In an RJ45 jack, four of the eight spring contacts are of this kind. Each links one blade of the plug to a circuit board. Sizes in mm, back from the jack's face and up from the board.

- The plug slides in over a floor 4.2 up, stops 8.8 back and presses the contact down. It must meet at least 0.98 N, over 750 matings.
- The tip lies 2.5 back and 3.25 up, in a comb slot 0.65 wide and under a ledge.
- The foot is pushed down through a slit of 0.8 x 0.43, 20.6 back, in a floor whose top is 3.5 up. It ends in a 1.0 hole in a 1.6 board.
- Equal contacts stand 2.04 to each side. Between them, at 1.02, are others whose rear run is 8.6 up.
- Current: 0.75 A.
- 1,920,000 a year.

At nearly two million a year this is a progressive-die part, in 0.45 mm phosphor bronze for spring and conductivity. Gold goes only where the plug wipes.

In the jack, the contact rises from its tip at 25°, so the entering plug presses it down smoothly. It then runs level at 6.6 mm and bends down into its foot. Both bends have an inside radius of 1.35 mm, three thicknesses.

Under the plug it is 0.5 mm wide, which leaves 0.52 mm of air to the next contact. Between 11.5 and 13.5 mm back it widens to 1.4 mm for the rear part, where the bending is greatest. Equal contacts stay 0.64 mm apart there, and the others run 1.55 mm clear above.

The wide part forms a shoulder on the floor. Below it, barbs of 0.05 mm bite into the slit and hold the contact until it is soldered. The pointed tail reaches 1.2 mm through the board.

Contact force is estimated at 1.3 to 1.8 N, still to be tested. This counts on a tip sprung up against the ledge. If the contact were stamped to the shape in which it lies in the jack, its tip would only touch the ledge: about 0.6 N would be lost, and the 0.7 to 1.2 N left could miss the required 0.98 N. The die therefore forms the rear bend to 87.5° instead of 90° and the front one to 21° instead of 25°, so that the free tip stands about 1.3 mm higher. Fitting presses it down under the ledge. The program draws the free shape.

CAD program (CadQuery, mm):

```python
"""Short contact, free as it leaves the die; in the jack the ledge holds its tip about 1.3 lower, which preloads it."""

from math import cos, radians, sin
import cadquery as cq

JACK_L = 25
JACK_H = 16
CHAMBER_FLOOR = 3.5
UNDER_FLOOR = 0.65
CONTACT_T, CONTACT_W, CONTACT_R, CONTACT_SLOPE, CONTACT_TIP, TAIL_L = 0.45, 0.5, 1.35, 25, (-2.5, 3.25), 2.8
BEAM_W, BEAM_TAPER = 1.4, (-11.5, -13.5)
CONTACT_TAIL = {"Short contact": -20.6, "Long contact": -22.6}  # odd pins, even pins
CONTACT_TOP = {"Short contact": 6.6, "Long contact": 8.6}
CONTACT_FREE = {"Short contact": (2.5, 4), "Long contact": (4, 6)}  # degrees by which the free bends at root and crest are flatter than in the jack
CONTACT_SLIT = 0.8
BARB = (0.05, 0.8)


def along(point, angle, length):
    return point[0] + length * cos(radians(angle)), point[1] + length * sin(radians(angle))


def mirrored(half):
    return half + [(-x, *rest) for x, *rest in reversed(half)]


def contact_side(name, offset):
    """One side of the free bent sheet, with sharp corners, at an offset from its middle line."""
    top, tail = CONTACT_TOP[name], CONTACT_TAIL[name]
    root_free, crest_free = CONTACT_FREE[name]
    # lengths as in the jack, then laid out at the free angles
    ramp = (top - CONTACT_TIP[1]) / sin(radians(CONTACT_SLOPE))
    level = along(CONTACT_TIP, 180 - CONTACT_SLOPE, ramp)[0] - tail
    fall = CONTACT_SLOPE - root_free - crest_free
    crest = along((tail, top), root_free, level)
    tip = along(crest, -fall, ramp)
    return [
        along(tip, 90 - fall, offset),
        along(crest, 90 + (root_free - fall) / 2, offset / cos(radians((root_free + fall) / 2))),
        along((tail, top), 135 + root_free / 2, offset / cos(radians(45 - root_free / 2))),
        (tail - offset, CHAMBER_FLOOR),
    ]


def barbs(width, top):
    """One edge of a shank, upward: two barbs that bite into the end of its slit, below the shoulder at top."""
    bite, length = BARB
    return [(width / 2 + x, top - n * length) for n in (2, 1) for x in (bite, 0)] + [(width / 2, top)]


CONTACT_SHANK = [(CONTACT_W / 2 - 0.1, -TAIL_L), (CONTACT_W / 2, 0.4 - TAIL_L), (CONTACT_W / 2, UNDER_FLOOR), *barbs(CONTACT_SLIT, CHAMBER_FLOOR)]
name = "Short contact"

# bent sheet: inside bends first, then outside bends
beam = (
    cq.Workplane("YZ", origin=(-BEAM_W / 2, 0, 0))
    .polyline(contact_side(name, CONTACT_T / 2) + contact_side(name, -CONTACT_T / 2)[::-1])
    .close()
    .extrude(BEAM_W)
)
for offset, radius in (-CONTACT_T / 2, CONTACT_R), (CONTACT_T / 2, CONTACT_R + CONTACT_T):
    for corner in contact_side(name, offset)[1:3]:  # crest and root
        beam = beam.edges("|X").edges(cq.NearestToPointSelector((0, *corner))).fillet(radius)

# plan of the beam, narrowing towards the tip
plan = (
    cq.Workplane("XY")
    .polyline(mirrored([(BEAM_W / 2, -JACK_L), (BEAM_W / 2, BEAM_TAPER[1]), (CONTACT_W / 2, BEAM_TAPER[0]), (CONTACT_W / 2, 0)]))
    .close()
    .extrude(JACK_H)
)

shank = (
    cq.Workplane("XZ", origin=(0, CONTACT_TAIL[name] + CONTACT_T / 2, 0))
    .polyline(mirrored(CONTACT_SHANK))
    .close()
    .extrude(CONTACT_T)
)

result = beam.intersect(plan).union(shank)
```
